- A fitter tests a boiler's flue gas at a small nipple on top of the case. For the rest of the year this part keeps the nipple shut.
- Nipple, measured up from its flange: 5.3 mm across to a height of 7 mm, then narrowing to 4.3 mm at its end, 8.5 mm up. The flange is 17 mm across.
- Pulled off and pushed on by hand about once a year, often at arm's length and with damp fingers. No tools.
- Inside: warm, wet, slightly acid flue gas at up to 600 Pa.
- It must stay on by itself and not leak.
- Quantity: 100,000 a year.

The pressure is tiny: 600 Pa on a 5.3 mm nipple pushes with 0.013 N. Grip and tightness can therefore come from stretch alone, and a plain rubber cap needs no thread or clip. EPDM stands the acid moisture and is compression moulded in one piece.

The bore is 5.0 mm at the mouth and narrows to 4.6 at its end. On the 5.3 mm nipple the rubber is stretched by 6% at the mouth and by about 13% near the top of the straight part, so it seals along its length. The bore is 9 mm deep, 0.5 more than the nipple, so the cap seats on the flange.

For the fingers it is 13 mm tall and 14 mm across, with twelve upright ribs that bring it to 15.8 mm. That still lies inside the 17 mm flange. Above the bore 4 mm of solid rubber remain to pull on.

CAD program (CadQuery, mm):

```python
"""Sampling cap. z = 0 is the underside of the nipple's 2 mm flange, so the cap's mouth is at z = 2, on top of the flange."""

import cadquery as cq

NIPPLE_FLANGE = 2


def turned(*profile):
    """A body of revolution about z, from (diameter, z) corners."""
    return (
        cq.Workplane("XZ")
        .polyline([(d / 2, z) for d, z in profile])
        .close()
        .revolve(360, (0, 0, 0), (0, 1, 0))
    )


body = turned((0, 15), (12.6, 15), (13.7, 14.5), (14, NIPPLE_FLANGE), (5, NIPPLE_FLANGE), (4.6, 11), (0, 11))
ribs = (
    cq.Workplane("XY", origin=(0, 0, NIPPLE_FLANGE))
    .polarArray(6.9, 0, 360, 12)
    .eachpoint(lambda loc: cq.Solid.makeCone(1, 0.85, 12).moved(loc), useLocalCoordinates=True)
)

result = body.union(ribs)
```
